A drone's arm folds on this pivot a few times a day, by hand, through 90 degrees. It passes through a fork 30 mm wide over its two 7.9 mm legs, with a 14 mm lug between them, all in anodised aluminium and bored 8 mm. At full thrust the lug pulls on it with 2.1 kN, square to its length. It must not work out in flight, yet a mechanic should be able to remove it with hand tools. Rain, fertiliser and dust reach it, and nobody will grease it. 1,800 a year.

Double shear settles the strength: 2.1 kN over two 7.96 mm sections is 21 MPa. Bending is the harder case. With half the load some 7.5 mm from the middle of each leg, it comes to about 160 MPa, which stainless 303 still bears, and that steel turns cleanly and needs no coating.

The shank is 0.04 mm under the bore, so it slides in by hand and turns without grease. A 12 mm head, 2.5 mm thick, stops it on one side. On the other a 7.6 mm groove takes a standard 8 mm circlip. The groove starts 30.1 mm from the head, so the clip sits just clear of the fork and doesn't pinch it. The shank ends at 33 mm with a 0.5 mm chamfer to find the holes.

CAD program (CadQuery, mm):

```python
"""Fold pin."""

import cadquery as cq

LEAD_IN = 0.5
PIN_D = 8
FORK_W = 30


def turned(outline):
    """A solid of revolution from (radius, height) corners."""
    return cq.Workplane("XZ").polyline(outline).close().revolve(360, (0, 0, 0), (0, 1, 0))


CLIP_8 = (7.6, 0.8, 3.2, 1.5, 1.2, 2.6)
PIN_GROOVE, PIN_END, PIN_HEAD_D, PIN_HEAD, PIN_PLAY = -FORK_W - 0.1, -FORK_W - 3, 12, 2.5, 0.02

r = PIN_D / 2 - PIN_PLAY
pin = turned([(0, PIN_END), (r - LEAD_IN, PIN_END), (r, PIN_END + LEAD_IN), (r, 0), (PIN_HEAD_D / 2, 0), (PIN_HEAD_D / 2, PIN_HEAD - LEAD_IN),
              (PIN_HEAD_D / 2 - LEAD_IN, PIN_HEAD), (0, PIN_HEAD)])
pin = pin.cut(turned([(CLIP_8[0] / 2, PIN_GROOVE), (PIN_D, PIN_GROOVE), (PIN_D, PIN_GROOVE - 0.9), (CLIP_8[0] / 2, PIN_GROOVE - 0.9)]))

result = pin
```
